Five a year are needed of a level crosspiece that keeps the two front legs of a small roof tower from swaying sideways. At its centre line, 62 mm above the roof, the legs' flat inner faces are 577 mm apart; they lean toward each other at the top, each 16.8° from upright, and seen from the side both legs also lean 35° to the rear. The legs are 25 mm square aluminium tube with a 2 mm wall. Side loads on the landing pad above can bend each end joint by up to 40 N m in the upright plane. The tower stands outdoors on a vehicle that shakes.

The joints must resist bending, not just a pull, so a flat strap will not do. A 25 x 25 x 2 mm tube sees 40 N m / 1190 mm³ = 34 MPa. It is as wide as the legs, but since these also lean to the rear, two corners of each end stand a few millimetres past the leg's face, and the weld follows the contact.

6063-T6 joins the aluminium legs by welding and needs only a saw. Each end is cut 16.8° from square, in opposite directions, so that both lie flat on the leaning faces. The length is 577 mm on the centre line, longer below and shorter above.

There are no holes, since nothing is fixed to it. It is coated together with the tower.

The part in CadQuery (millimetres):

```python
"""Tower brace. Its x is up."""

import math
import cadquery as cq

ALLOY_WALL = 2
RACK_TOP = 1240
ROOF_T = 3
ROOF_Z = RACK_TOP + ROOF_T
BAR = 25
FOOT = (70, 80, 8)
LEG_FOOT_X = 318
LEG_TOP_X = 200
LEG_FOOT_Z = ROOF_Z + FOOT[2]
CROWN_Z = 1655
BRACE_Z = 1305


def tube(w, h, wall, length):
    """Hollow section along z about its middle."""
    bore = (
        cq.Workplane("XY")
        .box(w - 2 * wall, h - 2 * wall, length)
        .edges("|Z")
        .fillet(wall)
    )
    return cq.Workplane("XY").box(w, h, length).edges("|Z").fillet(2 * wall).cut(bore)


LEG_TOP_Z = CROWN_Z - BAR / 2
LEG_LEAN = math.atan2(LEG_FOOT_X - LEG_TOP_X, LEG_TOP_Z - LEG_FOOT_Z)


def leg_x(z, out=0):
    """The legs' middle at that height, or a plane so far outside it."""
    return LEG_FOOT_X - (z - LEG_FOOT_Z) * math.tan(LEG_LEAN) + out / math.cos(LEG_LEAN)


BRACE_L = 2 * leg_x(BRACE_Z, -BAR / 2)
section = (BAR, BAR, ALLOY_WALL)

# The space between the legs, wider than the bar
slope = BAR * math.tan(LEG_LEAN)
between_legs = (
    cq.Workplane("XZ")
    .polyline(
        [
            (-BAR, -BRACE_L / 2 - slope),
            (BAR, -BRACE_L / 2 + slope),
            (BAR, BRACE_L / 2 - slope),
            (-BAR, BRACE_L / 2 + slope),
        ]
    )
    .close()
    .extrude(BAR, both=True)
)

result = tube(*section, BRACE_L + 2 * BAR).intersect(between_legs)
```
